A passer-by may slap the emergency stop button on the lid of a delivery robot with some 500 N. The lid is a thin outer skin over a thin liner, and the skin alone would buckle. We need a support between the two, round the button.

Datum: the button's axis, on the liner's upper face. The skin's underside is 24 mm above it at the axis and falls away outward with a radius of 3.6 m. The button's nut is 29 mm across. Below it the liner has a 44 mm service hole, closed by a rubber plug whose lip is 46 mm across and stands 2 mm up. The switch must stay reachable through that hole. Its 2.5 mm cable leaves towards the front, between skin and liner. Dry, 150 a year.

The blow must go straight from skin to liner while the middle stays open for fingers and a plug. That makes the part a ring: 52 mm inside, so it clears the plug's 46 mm lip, and 58 mm outside. A gap of 40 degrees, about 18 mm wide, faces forward and lets the cable out.

It is 23.85 mm high. The skin has dropped by about 0.12 mm at the ring's outer edge, so 0.15 mm less than the full 24 leaves a gap of 0.03 mm there. A print of this height varies by 0.2 mm or more, and the skin and liner vary too, so some rings will stand too high. Try the skin on dry before it is glued, and rub the ring's top down if it keeps the skin's rim off the liner. Under a blow the skin gives the few tenths that may remain and then bears on it.

The 3 mm wall has 460 mm² of section, and 500 N gives about 1 MPa, far below what PA12 bears. Printing needs no tool, and the plain upright shape prints without trouble.

The part in build123d (millimetres):

```python
"""Stop post."""

from build123d import *

WALL = 3
CROWN_Z = 571
ACCESS_D = 44
LINER_TOP_Z = 544
Z = Vector(0, 0, 1)


def sector(r0, r1, a0, a1):
    with BuildSketch(mode=Mode.PRIVATE) as sketch:
        with BuildLine():
            inner, outer = CenterArc((0, 0), r0, a0, a1 - a0), CenterArc((0, 0), r1, a0, a1 - a0)
            Line(inner @ 0, outer @ 0)
            Line(inner @ 1, outer @ 1)
        make_face()
    return sketch.sketch


def along_z(sketch, z0, z1, mode=Mode.ADD):
    extrude(Plane.XY.offset(z0) * sketch, z1 - z0, dir=Z, mode=mode)


height = CROWN_Z - WALL - LINER_TOP_Z - 0.15
with BuildPart() as part:
    along_z(sector(ACCESS_D / 2 + 4, ACCESS_D / 2 + 7, -70, 250), 0, height)

result = part.part
```
